- Links a ride-on car's steering wheel to its tie bar, and lets a gearbox turn it on the way.
- Datum: the wheel end, on the column's axis.
- Steering wheel: 10 mm bore, 5 mm cross screw at 8 mm.
- Gearbox: 10.3 mm bore. An M4 lock bolt crosses at 324 mm and a 3 mm spring pin at 421.7 mm, parallel to each other. The gearbox's front face is at 430.7 mm, and the column goes in from that side.
- Tie bar: 10 mm eye, centred 468 mm along and 74 mm off the axis, square to the bolt. Its pin must lean outward by 30° from the column, within 5°; a washer and a 3.2 mm split pin hold the eye.
- Loads: 5 N m from the child's hands and up to 3.5 N m more from the gearbox, 200 N along the axis, up to 115 N across the tie bar's pin.
- Outdoors, often wet. 50,000 a year.

Both ends need 10 mm round, so one bright drawn rod can run from wheel to tie bar with no joint to work loose. At 5 N m its plain section sees 25 MPa in torsion, and the section at the 5 mm cross hole 44 MPa. Past the gearbox the torque can reach 8.5 N m. At the spring pin's hole that makes 58 MPa in torsion, and the tie bar's 115 N, 46 mm further on, makes 110 MPa in bending; together they count as 150 MPa. Mild S235 yields at 235 MPa, so it carries that, and it bends cold.

The rod stays straight for 439 mm, just past the gearbox's face. It then bends 116° outward, runs 24 mm straight and bends back 88°. That leaves a straight 45 mm pin leaning 28°, whose offset grows from 63 to 84 mm. Both bends have a 15 mm centreline radius and lie in one plane.

All four cross holes are square to that plane, so they share one drilling direction. The spring pin's hole is 3 mm for a tight fit; the bolt's is 4.2 mm for clearance. The split pin's 3.5 mm hole is countersunk. Chamfered ends help the rod into its bores, and an e-coat keeps rust off.

The part in CadQuery (millimetres):

```python
"""Column, with its axis on Z. The wheel end, the brief's datum, is at Z = -362, and +Z points toward the tie bar."""

from math import cos, radians, sin
import cadquery as cq


def polar(r, angle, start=(0, 0)):
    return start[0] + r * cos(radians(angle)), start[1] + r * sin(radians(angle))


KEY_D = 3
KEY_Z = 59.7
BOLT_Z = -38
COLUMN_D = 10
COLUMN_BACK = 362
COLUMN_FRONT = 77
BEND_R, BEND_1, CRANK_ARM, BEND_2, CRANK_PIN = 15, 116, 24, 88, 45
WHEEL_HOLE_D, WHEEL_HOLE_IN, TIP_HOLE_D, TIP_HOLE_IN, COLUMN_CHAMFER = 5, 8, 3.5, 5, 1
TIP_SINK_D = 5.5  # the split pin's hole is countersunk
BOLT_HOLE_D = 4.2


def column_path():
    center_1 = (-BEND_R, COLUMN_FRONT)
    elbow = polar(BEND_R, BEND_1, center_1)
    knee = polar(CRANK_ARM, 90 + BEND_1, elbow)
    center_2 = polar(BEND_R, BEND_1, knee)
    return (
        cq.Workplane("XZ")
        .moveTo(0, -COLUMN_BACK)
        .lineTo(0, COLUMN_FRONT)
        .threePointArc(polar(BEND_R, BEND_1 / 2, center_1), elbow)
        .lineTo(*knee)
        .threePointArc(
            polar(BEND_R, 180 + BEND_1 - BEND_2 / 2, center_2),
            polar(BEND_R, 180 + BEND_1 - BEND_2, center_2),
        )
        .polarLine(CRANK_PIN, 90 + BEND_1 - BEND_2)
        .wire()
    )


def crank_point(back):
    """A point on the crank pin's axis, so far from its tip."""
    path = column_path().val()
    return path.positionAt(1) - path.tangentAt(1) * back


column = (
    cq.Workplane("XY", origin=(0, 0, -COLUMN_BACK))
    .circle(COLUMN_D / 2)
    .sweep(column_path())
    .faces("%PLANE")
    .edges()
    .chamfer(COLUMN_CHAMFER)
)

for z, d in ((WHEEL_HOLE_IN - COLUMN_BACK, WHEEL_HOLE_D), (BOLT_Z, BOLT_HOLE_D), (KEY_Z, KEY_D)):
    column = column.cut(cq.Workplane("XZ").center(0, z).circle(d / 2).extrude(COLUMN_D, both=True))

tip = crank_point(TIP_HOLE_IN)
column = (
    column.copyWorkplane(cq.Workplane("ZX", origin=(0, COLUMN_D / 2, 0)))
    .pushPoints([(tip.z, tip.x)])
    .cskHole(TIP_HOLE_D, TIP_SINK_D, 90)
)

result = column
```
